A sprung bolt keeps our printer's chamber door shut while there is argon inside. What it catches is a stud on the door's back, which you are to design.

Datum is the door's back face, at the stud's axis. The door offers a blind M8 thread, 17 mm deep. The bolt is 6 mm thick and drops from above; its axis is 7.5 mm behind the face. Down, its tip stops 4.5 mm above the stud's axis, and it can rise 6 mm. The tip has a 45° chamfer, 2.2 mm high. When the door is pushed shut with the bolt down, the stud must lift the bolt and let it fall in behind.

The chamber wall has a pocket for the stud, 22 mm across, ending 14.5 mm from the door's face.

If someone opens the latch at 70 mbar, the door is pushed with 366 N, 123.5 mm from its hinge. The stud is at 255.5 mm, so it holds 177 N. Sixty a year.

A screwed-in stud stops at any angle, so everything that the bolt touches is round. The part is turned from 304 bar and passivated.

A collar of 17 mm bears on the door. Behind it come a neck of 8 mm and a head of 17 mm, 14 mm in all, which leaves 0.5 mm in the pocket. The head starts 11 mm from the door, 0.5 mm beyond the bolt, and overlaps the lowered bolt by 4 mm, 1.8 mm of that on the straight side.

The head's front is chamfered 2.5 mm, down to a radius of 6 mm. The bolt's own chamfer ends 6.7 mm above the axis, so the two slopes meet with 0.7 mm to spare and the bolt rides up. A square rim would hit the bolt's straight side and jam.

With a head of 18 mm, the slopes would meet with only 0.2 mm to spare. That is too little: the hinge's M4 screws sit in 4.5 mm holes, so the door alone can hang 0.25 mm high, and the head's flat front might then jam against the bolt.

The weakest section is the 6.2 mm relief behind the thread. With 177 N at the head's rim it sees 177 x 8.5 / 23.4 + 177 / 30.2 = 70 MPa.

A 4 mm hexagon socket in the end takes the key, as the round head offers no grip.

The model, in build123d:

```python
"""Door stud. Its collar bears on the door's back, z = 0."""

import math
from build123d import *

X, Y, Z = Vector(1, 0, 0), Vector(0, 1, 0), Vector(0, 0, 1)
ADD, CUT = Mode.ADD, Mode.SUBTRACT


def circle(diameter, count, start=0):
    """Places (u, v) evenly round a bolt circle."""
    turns = [math.radians(start + 360 * k / count) for k in range(count)]
    return [(diameter / 2 * math.cos(a), diameter / 2 * math.sin(a)) for a in turns]


def grown(ends, by):
    return ends[0] - by, ends[1] + by


def length_of(ends):
    return ends[1] - ends[0]


DECK_Z = (525, 545)
BED = DECK_Z[1]  # the powder's surface
WALL = 15
ROOM_Y = (43, 417)
ROOM_Z = (BED, 803)
OUTER_Y = grown(ROOM_Y, WALL)
ROOF_Z = (ROOM_Z[1], ROOM_Z[1] + 20)
DOOR_Y = (6, 26)
BOLT_AT = Vector(320, OUTER_Y[0] + 5.5, ROOF_Z[1])  # it passes down through roof and front wall, outside their seals
BOLT = 6
BOLT_PLAY = 0.5
STUD_AT = Vector(BOLT_AT.X, DOOR_Y[1], 780)  # on the door's back; the bolt drops behind its head
STUD_HEAD = 17  # its front meets the bolt's chamfer even if the door hangs high
STUD_NECK = 8
STUD_LIP = 3
STUD_THREAD = 8
STUD_KEY = 4
STUD_PILOT = (STUD_KEY + 0.1, STUD_KEY + 1)  # drilled for the broach: diameter and depth
STUD_HEIGHT = BOLT_AT.Y + BOLT / 2 + BOLT_PLAY + STUD_LIP - STUD_AT.Y
STUD_RAMP = 2.5


def pose(at=(0, 0, 0), z=Z, x=None):
    """A place whose z axis points along z."""
    return Location(Plane(origin=at, z_dir=z, x_dir=x if x is not None else Y if abs(z.X) > 0.9 else X))


def across(axis, level):
    """The sketch plane square to an axis. Its coordinates are y, z for "x"; x, z for "y"; x, y for "z"."""
    return {"x": Plane.YZ.offset(level), "y": Plane.XZ.offset(-level), "z": Plane.XY.offset(level)}[axis]


def outline_on(plane, corners):
    """A polygon of corners (u, v) or (u, v, radius)."""
    with BuildSketch(plane) as sketch:
        Polygon(*[c[:2] for c in corners], align=None)
        for u, v, radius in (c for c in corners if len(c) == 3 and c[2]):
            fillet(sketch.vertices().sort_by_distance((u, v, 0))[0], radius)
    return sketch.sketch


def hexagon(flats):
    return circle(flats / math.cos(math.pi / 6), 6)


def prism(axis, ends, corners, mode=ADD):
    """Extrudes an outline between two levels of an axis."""
    extrude(outline_on(across(axis, ends[0]), corners), length_of(ends), dir={"x": X, "y": Y, "z": Z}[axis], mode=mode)


def boss(d, points, way, length, mode=ADD):
    with Locations(*[pose(p, way) for p in points]):
        Cylinder(d / 2, length, align=(Align.CENTER, Align.CENTER, Align.MIN), mode=mode)


def holes(d, points, way, depth):
    boss(d, points, way, depth, CUT)


def turned(profile, mode=ADD):
    """Revolves corners (radius, z) about the z axis."""
    revolve(outline_on(Plane.XZ, profile), Axis.Z, mode=mode)


head, neck, crest, relief, catch = STUD_HEAD / 2, STUD_NECK / 2, STUD_THREAD / 2, 3.1, STUD_HEIGHT - STUD_LIP
with BuildPart() as part:
    turned([(0, -14), (relief, -14), (crest, -13.1), (crest, -3.4), (relief, -2.5), (relief, 0), (head, 0), (head, STUD_LIP),
            (neck, STUD_LIP, 0.4), (neck, catch, 0.4), (head, catch), (head, STUD_HEIGHT - STUD_RAMP), (head - STUD_RAMP, STUD_HEIGHT),
            (0, STUD_HEIGHT)])
    prism("z", (STUD_HEIGHT - STUD_KEY, STUD_HEIGHT), hexagon(STUD_KEY), CUT)
    holes(STUD_PILOT[0], [Z * STUD_HEIGHT], -Z, STUD_PILOT[1])

result = part.part
```
